Where a robot's cable conduit climbs from the turret to the arm, it needs a fixed point below the nearest solid part of the frame. That part offers an upright face with two M8 threads, 36 mm apart on a level line; the conduit's clamp has to sit with its centre 207 mm below their midpoint, on a foot 100 mm high and 28 wide. The foot's back lies in the plane of the frame's face, with the conduit inwards of it, under the frame; two M6 screws 80 mm apart, one above the other, hold it from that inner side. Allow 100 N from the moving conduit in any direction, and 300 hangers a year.

Frame face and foot lie in one plane, so a flat plate does it, laser-cut from S235 with no bend.

The worst pull is square to the plate: 100 N at 207 mm gives 21 N m at the screws, or 44 MPa beside their holes. The neck is 36 mm wide and 8 thick, and sees 36 MPa. The 8 mm also give the clamp's M6 screws eight full turns of thread in the plate itself, so that no nuts have to be held behind it.

The top widens to 62 mm round the two 9 mm holes for the M8 screws. The lower end is 32 mm wide and reaches 12 mm past the last thread, so the whole foot of the clamp is backed. Rounded corners and tumbling keep sharp edges off the conduit.

The model, in FreeCAD:

```python
"""Conduit hanger, with x level and y up; the midpoint of its M8 holes is at (-102, 372). The face at z = 8 lies on the frame and carries the clamp."""

import math
import FreeCAD as App
import Part
from FreeCAD import Vector

CLEAR = {3: 3.4, 4: 4.5, 5: 5.5, 6: 6.6, 8: 9, 10: 11, 12: 13.5, 16: 17.5, 20: 22}
HANGER_SCREWS = [(-120, 372), (-84, 372)]
HANGER_CLAMP, HANGER_T = (-102, 165), 8
CLAMP_SCREWS = 80


def belt_edges(circles):
    """The runs and arcs, in turn, of a belt laid anticlockwise round circles (x, y, r); with a negative r it passes on the hollow side."""
    runs = []
    for (x0, y0, r0), (x1, y1, r1) in zip(circles, circles[1:] + circles[:1]):
        way = math.atan2(y1 - y0, x1 - x0) - math.asin((r1 - r0) / math.hypot(x1 - x0, y1 - y0))
        out = Vector(math.sin(way), -math.cos(way), 0)
        runs.append((Vector(x0, y0, 0) + out * r0, Vector(x1, y1, 0) + out * r1, out))
    edges = []
    for (a, b, out), (c, _, out_next), (x, y, r) in zip(runs, runs[1:] + runs[:1], circles[1:] + circles[:1]):
        middle = Vector(x, y, 0) + (out + out_next).normalize() * r
        edges += [Part.LineSegment(a, b).toShape(), Part.Arc(b, middle, c).toShape()]
    return edges


def belt(circles):
    return Part.Face(Part.Wire(belt_edges(circles)))


def clamp_holes(at):
    return [(at[0], at[1] + CLAMP_SCREWS / 2), (at[0], at[1] - CLAMP_SCREWS / 2)]


(x0, z), (x1, _) = HANGER_SCREWS
x, low = HANGER_CLAMP
hanger = belt([
    (x0, z, 13),
    (x - 48, z - 70, -30),
    (x - 4, low - CLAMP_SCREWS / 2, 12),
    (x + 4, low - CLAMP_SCREWS / 2, 12),
    (x + 48, z - 70, -30),
    (x1, z, 13),
]).extrude(Vector(0, 0, HANGER_T))

holes = [Part.makeCylinder(CLEAR[8] / 2, HANGER_T + 2, Vector(px, py, -1)) for px, py in HANGER_SCREWS]
# M6 threads, right through the plate
holes += [Part.makeCylinder(6 / 2, HANGER_T + 2, Vector(px, py, -1)) for px, py in clamp_holes(HANGER_CLAMP)]
hanger = hanger.cut(holes)

result = hanger
Part.show(result)
```
